A toy robot stamps its feet while hidden wheels carry it. This is the left boot, a cover that rocks. Distances are from its pivot, 13 mm above the floor, and outward from the robot's middle.

- Pivot pin: 4.4 mm, between a shoulder at 29.9 mm and a 6 mm washer at 35 mm.
- An eccentric, 6.4 mm across with 1.07 mm throw, turns 18.8 mm ahead of and 6.1 mm above the pivot, 21.2 to 23.6 mm out. It lifts the toe by about 9 degrees twice a second. The boot falls back by itself and never touches the floor.
- Clear the hip (21 mm out, up to 26.4 mm ahead), its nose (13.2 mm out, up to 31.4 mm ahead), the battery bay (28.4 mm out, from 18.3 mm behind to 14.1 mm ahead, up to 6.6 mm above), the cover on the bay's end (31 mm out, from 13.4 mm behind to 9.2 mm ahead, up to 11.2 mm above, with a 7.8 mm hole that the boot's hub reaches into) and the 16 mm wheel (22 mm ahead, 5 mm below, 25 to 31.6 mm out with its sideways shift).
- The body turns above, 30 mm over the floor.
- A separate toe cap closes the front from 33 mm ahead. Its three 4 mm studs show through the boot's side, 7.7 mm apart in a row that falls forward at 25 degrees. The middle one is 22 mm ahead and 2.4 mm above.
- A trim disc with a 9 mm spigot hides the pivot.
- 50,000 a year.

The boot carries nothing but itself, so it is a thin shell: ABS, 1.6 mm thick, coloured right through. It is open underneath and toward the hip and pulls off its core sideways.

Tipping by 9 degrees drops the heel by about 3.5 mm. I set the sole 4 mm above the floor, which leaves roughly 0.5 mm at the heel, enough on a smooth floor.

A rib inside rests on the eccentric. Its face slopes at right angles to a line 57 degrees above level. The eccentric's 2.14 mm of travel then acts on a lever of about 13.6 mm, which gives the 9 degrees. Most of the shell lies ahead of the pivot, so it drops back by weight.

The hub bears on the pin over 4.7 mm, with 0.4 mm of end play so that it can't bind. Outside, a 23.6 mm boss has a stepped well for the washer, the screw and the trim disc's spigot. Three 4.1 mm holes take the studs.

CAD program (CadQuery, mm):

```python
"""Left boot. It faces +y. x = 0 is the robot's middle, z = 0 the floor, and the pivot is at y = -5, z = 13.
It is drawn as the right boot, toward +x, and mirrored at the end."""

import cadquery as cq
from math import atan2, cos, degrees, hypot, pi, radians, sin, sqrt, tan


def step(start, distance, angle):
    return start[0] + distance * cos(radians(angle)), start[1] + distance * sin(radians(angle))


def bearing(start, end):
    return degrees(atan2(end[1] - start[1], end[0] - start[0]))


WALL = 1.6
DRAFT, SHELL_DRAFT, SHUT_OFF = 0.6, 1.5, 2.2
CEMENT = 0.05  # room for cement
BOOT_LIFT = 9
BOOT_X, SOLE, BOOT_EDGE = (5, 37.6), 4, 8
BOOT_SIDE = [(-30.4, -10, 0), (50, -10, 0), (50, 1, 0), (8.6, 28.3, 26), (-24.2, 28.3, 15)]
BOOT_MOUTH = [(23, SOLE), (31, 13.5)]
HUB, HUB_D, HUB_BOSS_D, HUB_X, HUB_WELL_D = (-5, 13), 12.4, 23.6, 39.2, 9
STUDS, STUD_D = [step((17, 15.4), 7.7 * k, -25) for k in (-1, 0, 1)], 4
PIVOT_D, PIVOT_X, PIVOT_PLAY = 4.4, (29.9, 35), 0.2
MODULE = 0.5
MESH_PLAY = 0.1
Z_PINION = 10
Z_WHEEL = 30
Z_LAST = 13
Z_SHAFT = 26


def centres(a, b):
    return MODULE * (a + b) / 2 + MESH_PLAY


CROWN_AT = (-9.2, 26.3)
SECOND_AT = step(CROWN_AT, centres(Z_PINION, Z_WHEEL), 36)
THIRD_AT = step(SECOND_AT, centres(Z_PINION, Z_WHEEL), -35)
STEP_AT = step(THIRD_AT, centres(Z_LAST, Z_SHAFT), -48)
ECCENTRIC_D, ECCENTRIC_X, ROOF_NORMAL = 6.4, (21.15, 23.6), 57
HIP_HALF = 21
HIP_Y = (-23.3, 21.4)
TOWER_HALF = 13.2


def lean(angle):
    return tan(radians(angle))


def inset(corners, by):
    """The outline moved inward: each corner, with the start and end of its rounding."""
    moved = []
    for k, corner in enumerate(corners):
        before = bearing(corners[k - 1], corner)
        after = bearing(corner, corners[(k + 1) % len(corners)])
        half = lean((after - before) % 360 / 2)
        point = step(step(corner, by * half, after), by, after + 90)
        leg = (corner[2] - by) * half if corner[2] else 0
        moved.append((point, step(point, -leg, before), step(point, leg, after)))
    return moved


def outline(corners, x):
    """A closed wire with rounded corners."""
    sketch = cq.Workplane("YZ", origin=(x, 0, 0)).moveTo(*corners[0][0])
    for _, start, end in corners[1:]:
        sketch = sketch.lineTo(*start)
        if start != end:
            sketch = sketch.tangentArcPoint(end, relative=False)
    return sketch.close().val()


def rod(at, d, a, b, draft=0):
    """A cylinder of diameter d at level a, leaning in by draft toward level b."""
    base, along, length = cq.Vector(a, *at), cq.Vector(1, 0, 0), b - a
    if draft:
        return cq.Solid.makeCone(d / 2, d / 2 - length * lean(draft), length, base, along)
    return cq.Solid.makeCylinder(d / 2, length, base, along)


def boot_body(wall=0.0, count=26):
    """A smooth body through the boot's outlines, wall inside its skin, its outer end rounded."""
    first, last, r = BOOT_X[0] - 2 - wall, BOOT_X[1] - wall, BOOT_EDGE - wall

    def moved(x):
        gap = last - x
        end = r - sqrt(r * r - (r - gap - r / 25) ** 2) if gap < r * 24 / 25 else 0
        return inset(BOOT_SIDE, (x - BOOT_X[0]) * lean(SHELL_DRAFT) + wall / cos(radians(SHELL_DRAFT)) + end)

    # The outlines are evenly spaced along the skin
    fine = [first + (last - first) * (1 - cos(pi * k / 120)) / 2 for k in range(121)]
    shapes = [moved(x) for x in fine]
    run = [0]
    for s, t, a, b in zip(fine, fine[1:], shapes, shapes[1:]):
        shift = max(hypot(p[0][0] - q[0][0], p[0][1] - q[0][1]) for p, q in zip(a, b))
        run.append(run[-1] + hypot(t - s, shift))
    levels = []
    for k in range(count):
        length = run[-1] * k / (count - 1)
        i = max(j for j in range(120) if run[j] <= length)
        levels.append(fine[i] + (fine[i + 1] - fine[i]) * (length - run[i]) / (run[i + 1] - run[i]))
    return cq.Workplane(obj=cq.Solid.makeLoft([outline(moved(x), x) for x in levels]))


def above_sole(front):
    # The sole's edge rises outward, so that the mould can shut on it
    return (
        cq.Workplane("YZ", origin=(BOOT_X[0], 0, 0))
        .polyline([(-40, SOLE), *front, (-40, 40)])
        .close()
        .extrude(45 - BOOT_X[0], taper=SHUT_OFF)
    )


def along_roof(point):
    return sum(p * q for p, q in zip(point, step((0, 0), 1, ROOF_NORMAL)))


STEP_FROM_HUB = (STEP_AT[0] - HUB[0], STEP_AT[1] - HUB[1])
THROW = (along_roof(STEP_FROM_HUB) - hypot(*STEP_FROM_HUB) * cos(radians(ROOF_NORMAL + BOOT_LIFT - bearing(HUB, STEP_AT)))) / 2


def boot_openings():
    """For the hip at the heel, and for hip and nose above."""
    clear, nose = HIP_HALF + 0.6, TOWER_HALF + 0.8
    heel = (
        cq.Workplane("XZ", origin=(0, -12, 0))
        .polyline([(0, 15), (clear, 15.9), (clear, 50), (0, 50)])
        .close()
        .extrude(38)
        .edges("|Y").edges(">X").edges("<Z")
        .fillet(6.5)
    )
    above = (
        cq.Workplane("XY", origin=(0, 0, -10))
        .polyline([(0, -12), (clear, -12), (clear, HIP_Y[1] + 2), (nose, HIP_Y[1] + 2.4), (nose, 50), (0, 50)])
        .close()
        .extrude(60)
        .edges("|Z").edges(">X").edges(">Y")
        .fillet(1)
    )
    return heel, above


def make_right_boot():
    (y0, z0), (y1, z1) = BOOT_MOUTH
    r = HUB_BOSS_D / 2

    # tread for the eccentric
    middle = step(STEP_AT, ECCENTRIC_D / 2 - THROW + 1.5, ROOF_NORMAL)
    spread = 2 * (34 - ECCENTRIC_X[1]) * lean(DRAFT)
    tread = (
        cq.Workplane(cq.Plane((34, *middle), (0, *step((0, 0), 1, ROOF_NORMAL)), (-1, 0, 0)))
        .rect(3 + spread, 6 + spread)
        .extrude(34 - 15, taper=DRAFT)
    )
    room = (
        boot_body(WALL)
        .cut(tread)
        .cut(rod(HUB, HUB_WELL_D + 2.6, PIVOT_X[1] - WALL, 40))
        .cut(rod(HUB, PIVOT_D + 2.8, PIVOT_X[0] + PIVOT_PLAY, 40, -DRAFT))
    )

    boss = (
        cq.Workplane("XY", origin=(0, *HUB))
        .polyline([(33, 0), (33, r), (BOOT_X[1] + 0.2, r), (HUB_X, r - 1.2), (HUB_X, 0)])
        .close()
        .revolve(360, (0, 0), (1, 0))
        .faces(">X").edges()
        .fillet(1)
    )
    heel, above = boot_openings()
    studs = cq.Workplane("YZ", origin=(30, 0, 0)).pushPoints(STUDS).circle(STUD_D / 2 + CEMENT).extrude(11)
    return (
        boot_body()
        .union(boss)
        .cut(room)
        .intersect(above_sole([(y0, z0), (y1, z1), (y1, 40)]))
        .cut(heel)
        .cut(above)
        .cut(rod(HUB, PIVOT_D + 0.2, PIVOT_X[0], 40, DRAFT))
        .cut(rod(HUB, 7, PIVOT_X[1] - PIVOT_PLAY, 41))
        .cut(rod(HUB, HUB_WELL_D, HUB_X - 3.4, 41))
        .cut(rod(HUB, HUB_D + 1, HUB_X - 0.6, 41))
        .cut(studs)
    )


result = make_right_boot().mirror("YZ")
```
